A hand-turned ball valve shuts the pump line of a vacuum drying oven. I need its upper end, which takes the pipe from the chamber and leads it to the ball. The line works down to 133 Pa with water and alcohol vapour, and must hold vacuum for 12 hours with the pump off.

Datum: the valve's vertical bore axis and the top face of its body. The body is 40 mm wide, reaches 21 mm behind the axis, and has a 20 mm bore. In that bore, 2 mm below the top face, your part must back a ball seat and its O-ring. The joint to the body is sealed by an O-ring of 22 x 2 mm, to be squeezed by a quarter.

Four M4 screws come down through your part at 14 mm to the sides and 13 mm to front and back. The pipe's fitting is G1/4 with 12 mm of thread and an 18 mm copper ring. It faces straight back, 12 mm above the joint. The pipe's bore is 8 mm.

The control panel stands 28 mm in front of the axis. Make it for 2,000 valves a year.

Two ways have to meet at a right angle in a leak-tight block, so I mill it from solid aluminium 6061, which has no seam and needs no coating against these vapours.

It is 40 x 42 x 23 mm. A spigot, 19.94 mm across and 2 mm long, centres it in the body's bore, and its end face backs the seat and its O-ring.

The joint's O-ring lies in a groove 1.5 mm deep, which squeezes the 2 mm cord by 25%. The groove's inner wall is 22 mm across, like the ring, so the atmosphere cannot push the ring inward.

A 10 mm bore rises from the ball and meets the G1/4 port. Both are wider than the pipe's 8 mm, so the block does not throttle the pump. The bore ends blind, with about 4 mm of metal above it. The port is threaded 15.5 mm deep for the fitting's 12 mm, and the 23 mm height gives the copper ring a full face.

Four 4.5 mm holes let the screws through.

CAD program (FreeCAD, mm):

```python
"""Inlet block."""

import math
import FreeCAD as App
import Part
from FreeCAD import Vector

FRONT = Vector(0, -1, 0)
UP = Vector(0, 0, 1)
SIDES = (-1, 1)
CLEAR = {2.9: 3.2, 3: 3.4, 3.5: 4, 4: 4.5, 5: 5.5, 6: 6.6}  # clearance holes by screw size


class Thread:
    def __init__(self, d, pitch, drill):
        self.d = d
        self.pitch = pitch
        self.drill = drill


M4 = Thread(4, 0.7, 3.3)
G14 = Thread(13.157, 1.337, 11.8)
G14_TAP = 15.5
EDGE = 0.3
DRILL_POINT = 140
RUNNING = 0.06
VALVE_W = 40
VALVE_D = 42
VALVE_H = 24
VALVE_R = 2
END_BLOCK_H = 23
SPIGOT_H = 2
BALL_BORE = 10
CAVITY_D = 20
PORT_Z = 24
PORT_BORE = 9
TIE_TAP = 10
BLOCK_PORT = PORT_Z - VALVE_H / 2
BLOCK_WAY = SPIGOT_H + BLOCK_PORT + BALL_BORE / 2
TIES = [(sx * 14, sy * 13) for sx in SIDES for sy in SIDES]
BODY_RING = 22
RING_GROOVE = 1.5
RING_GROOVE_W = 2.7


def drill(shape, points, way, d, depth):
    for point in points:
        shape = shape.cut(Part.makeCylinder(d / 2, depth, point, way))
    return shape


def cone(shape, points, way, d, angle=90, depth=0):
    """A countersink, or at some depth a drill's point."""
    for point in points:
        shape = shape.cut(Part.makeCone(d / 2, 0, point_length(d, angle), point + way * depth, way))
    return shape


def point_length(d, angle=DRILL_POINT):
    return d / 2 / math.tan(math.radians(angle / 2))


def blind(shape, points, way, d, depth):
    shape = drill(shape, points, way, d, depth)
    return cone(shape, points, way, d, DRILL_POINT, depth)


def tap_drill_depth(size, depth):
    return depth + math.ceil(4 * size.pitch) / 2


def tap(shape, points, way, size, depth):
    """Blind tapped holes, countersunk, with two pitches of drilled hole under the thread."""
    shape = blind(shape, points, way, size.drill, tap_drill_depth(size, depth))
    shape = drill(shape, points, way, size.d, depth)
    return cone(shape, points, way, size.d + 2 * EDGE)


tapped = False

port = [Vector(0, VALVE_D / 2, BLOCK_PORT)]
ties = [Vector(x, y, 0) for x, y in TIES]

end = Part.makeBox(VALVE_W, VALVE_D, END_BLOCK_H, Vector(-VALVE_W / 2, -VALVE_D / 2, 0))
corners = [e for e in end.Edges if abs(e.CenterOfMass.z - END_BLOCK_H / 2) < 0.01]
end = end.makeFillet(VALVE_R, corners)

spigot = Part.makeCylinder((CAVITY_D - RUNNING) / 2, SPIGOT_H, Vector(0, 0, -SPIGOT_H))
rim = [e for e in spigot.Edges if e.CenterOfMass.z < -SPIGOT_H + 0.01]
spigot = spigot.makeChamfer(EDGE, rim)
end = end.fuse(spigot).removeSplitter()

groove = Part.makeCylinder(BODY_RING / 2 + RING_GROOVE_W, RING_GROOVE)
groove = groove.cut(Part.makeCylinder(BODY_RING / 2, RING_GROOVE))
end = end.cut(groove)

end = blind(end, [Vector(0, 0, -SPIGOT_H)], UP, BALL_BORE, BLOCK_WAY)
end = drill(end, port, FRONT, PORT_BORE, VALVE_D / 2)
end = tap(end, port, FRONT, G14, G14_TAP)
if tapped:
    end = tap(end, ties, UP, M4, TIE_TAP)
else:
    end = drill(end, ties, UP, CLEAR[4], END_BLOCK_H)

result = end.removeSplitter()
Part.show(result)
```
